At the nose of an indoor model aeroplane, a small motor plate meets a foam wing and a flat foam body. This brace fills the left-hand corner between the three. Datum: the corner where plate, body side and wing underside meet.
- Motor plate: 44 mm wide, centred on the body, which is 6 mm thick. Its rear face leans 20° from square to the wing's underside, so that the corner between them opens to 110°. A 9 mm bore in its middle, 3.4 mm below the wing's underside, reaches 1.5 mm past the body's side.
- The wing's underside is flat for 64 mm behind the plate and square to the body's side. A 3 mm spar groove, filled with glue, crosses it from 55 mm behind the plate.
- The motor pulls forward with 3.8 N. A struck propeller blade pushes sideways with about 3 N, 30 mm ahead of the plate's rear face.
- All three neighbours offer bare surfaces for bonding.
- Annual need: 20.

The brace has to spread the plate's load into soft foam, so bonded area matters more than strength. I saw it from a 6 × 19 mm strip of foam board. The 19 mm width reaches from the body's side to the plate's edge: 22 less 3 mm.

The front end is bevelled 20° to lie flat on the plate and gives 19 × 6.4 = 121 mm² there, less 7 mm² over the plate's bore: 114 mm² of bond. Along the body the part is 52 mm long, which stays on the wing's flat and ahead of the spar groove. A 60° mitre cuts the outer side back to 19 mm, because the sideways load has to reach the body rather than the open wing. The face on the wing still gives about 650 mm².

Two saw cuts finish the part, with no tooling.

CAD program (build123d, mm):

```python
"""Left gusset."""

from math import radians, tan
from build123d import *

FOAM = 6  # every sheet
NOSE_SLOPE = -18
THRUST_TILT = 2
GUSSET_W, GUSSET_L, GUSSET_MITRE = 19, 52, 60
GUSSET_BEVEL = THRUST_TILT - NOSE_SLOPE


def make_right_gusset():
    """A foam wedge: x out from the body, y forward, z up from the middle of its thickness; its front end is bevelled to the plate. The wing bears on z = 3, so the datum corner lies at (0, -1.1, 3). The left gusset is the mirror image, toward -x."""
    with BuildPart() as gusset:
        with BuildSketch():
            Polygon((0, FOAM), (0, -GUSSET_L), (GUSSET_W, GUSSET_W * tan(radians(GUSSET_MITRE)) - GUSSET_L), (GUSSET_W, FOAM), align=None)
        extrude(amount=FOAM / 2, both=True)
        split(bisect_by=Plane.XZ.rotated((GUSSET_BEVEL, 0, 0)), keep=Keep.TOP)
    return gusset.part


with BuildPart() as gusset:
    add(mirror(make_right_gusset(), Plane.YZ, mode=Mode.PRIVATE))

result = gusset.part
```
